- Takes drive from a loose centre shaft into the bevel pinion of a truck's axle.
- Datum: the outer face of the pinion's outer bearing (5 x 11 x 4 mm), on the pinion's axis.
- Pinion shaft: ground to 4.99 mm, ending at 14.6 mm. A flat, 2 mm from the axis, starts at 1.6 mm.
- The bearings slide on that shaft. This part must keep them on it, touching the inner ring only.
- Gear case: 9.2 mm opening, with its outer face at 1.2 mm.
- Centre shaft: a 7 mm ball centred at 18.2 mm, with a 2.5 x 12 mm cross pin. It must swing and float endwise by about 1 mm, and go in from the open end.
- Torque: 0.45 N m, both ways, with shocks.
- Made in pairs per truck: 40,000 a year. Grit reaches the open joint.

The pin rubs and hammers on the slot's walls, so I use 42CrMo4 alloy steel, hardened.

One end is a cup, 11 mm outside and 7.2 mm inside, with a slot of 2.7 mm for the 2.5 mm pin. The mouth lies 4 mm beyond the ball's centre, so the pin stays in the slot through its float. At 0.45 N m each side of the pin presses with about 50 N on the 1.9 mm wall. A bevel inside the mouth leaves room for the shaft to swing.

The other end narrows to a 6.8 mm nose. It passes through the case's opening and meets only the bearing's inner ring, with 0.1 mm of play.

An M3 set screw on the pinion's flat locks the coupler and leaves it removable. The bore is ground to 5.02 mm after hardening, to slide on the 4.99 mm shaft. The rest is turned from bar in two holdings, slotted and tapped.

The part in CadQuery (millimetres):

```python
"""Coupler. Z runs along the pinion's axis toward the cup's mouth; the brief's datum, the outer bearing's outer face, lies at z = 32."""

from math import pi, radians, tan
import cadquery as cq

WHEELBASE = 330
PINION_SEATS = (22, 28)
CUP_D, CUP_BORE, CUP_MOUTH, CUP_SINK, CUP_FLOOR, CUP_SLOT, CUP_SLOT_END = 11, 7.2, 4, 1.9, 5.4, 2.7, 4.8  # drive cups, about the middle of the ball
OUTDRIVE_Y = 27
SUNK = 1.2
BONE = 89
COUPLER_BALL, COUPLER_START, COUPLER_SCREW = WHEELBASE / 2 - OUTDRIVE_Y + SUNK - BONE, PINION_SEATS[1] + 4.1, 37.5
COUPLER_BORE = 5.02


def cup_outside(ball):
    return [(CUP_D / 2, ball + CUP_MOUTH - 0.3), (CUP_D / 2 - 0.3, ball + CUP_MOUTH)]


def cup_inside(ball):
    cone = CUP_BORE / 2 * tan(radians(20))
    return [
        (CUP_BORE / 2 + CUP_SINK * tan(pi / 6), ball + CUP_MOUTH),
        (CUP_BORE / 2, ball + CUP_MOUTH - CUP_SINK),
        (CUP_BORE / 2, ball + cone - CUP_FLOOR),
        (0, ball - CUP_FLOOR),
    ]


COUPLER = [
    (0, COUPLER_START),
    (3.4, COUPLER_START),
    (3.4, COUPLER_START + 1.6),
    (CUP_D / 2 - 0.3, COUPLER_START + 1.6),
    (CUP_D / 2, COUPLER_START + 1.9),
    *cup_outside(COUPLER_BALL),
    *cup_inside(COUPLER_BALL),
]

bore = (
    cq.Workplane("XY", origin=(0, 0, COUPLER_START))
    .circle(COUPLER_BORE / 2)
    .extrude(COUPLER_BALL - COUPLER_START)
)
cup_slot = (
    cq.Workplane("XY", origin=(0, 0, COUPLER_BALL - CUP_SLOT_END))
    .rect(12, CUP_SLOT)
    .extrude(CUP_SLOT_END + CUP_MOUTH)
)
screw = cq.Workplane("XZ", origin=(0, 0, COUPLER_SCREW)).circle(3 / 2).extrude(-6)

result = (
    cq.Workplane("XZ")
    .polyline(COUPLER)
    .close()
    .revolve(360, (0, 0, 0), (0, 1, 0))
    .cut(bore)
    .cut(cup_slot)
    .cut(screw)
)
```
